Two water pipes cool the plate above a pump controller's power supply, and they carry heat well only if pressed firmly into their beds. The pipes are 9.525 mm in diameter, run parallel 49 mm apart, and stand 0.26 mm proud of the plate's top face. The plate is 76 mm wide, with M4 threads 8.5 mm to each side of each pipe. The lid is 13 mm above the plate. Allow for about 1 kN of pull from each screw. The pressing piece is used near both ends of the plate, 3,000 a year in all.

Because the pipes stand proud, a flat bar presses on them and never reaches the plate. No shaped saddle is needed, and one bar can hold both pipes.

The bar must be stiff between its screws, which are 17 mm apart across each pipe. In 4.76 mm stainless, 16 mm wide, two screws at 1 kN bend it with 2,000 x 17 / 4 = 8,500 N mm. That is 141 MPa over the pipe, below the yield of 304, and the bar flexes far less than the 0.26 mm gap.

It is laser cut, 82 mm long with 3 mm corners. Four 4.8 mm holes lie 16 and 33 mm from the middle, on both sides, and give the M4 screws some play. With their heads on top the stack is 9 mm high, which leaves 4 mm under the lid.

The model, in CadQuery:

```python
"""Pipe clamp. Presses both pipes into their beds, on heat-conducting paste."""

import cadquery as cq

PIPE_YS = (-99, -50)
COLD_W = 76
Y_COLD = sum(PIPE_YS) / 2
CLAMP_W = 16
CLAMP_T = 4.76
CLAMP_SCREWS = [y - Y_COLD + s * 8.5 for y in PIPE_YS for s in (-1, 1)]

clamp = (
    cq.Workplane("XY")
    .box(CLAMP_W, COLD_W + 6, CLAMP_T, centered=(True, True, False))
    .edges("|Z")
    .fillet(3)
    .faces(">Z")
    .workplane(origin=(0, 0, CLAMP_T))
    .pushPoints([(0, y) for y in CLAMP_SCREWS])
    .hole(2 * 2.4)
)

result = clamp
```
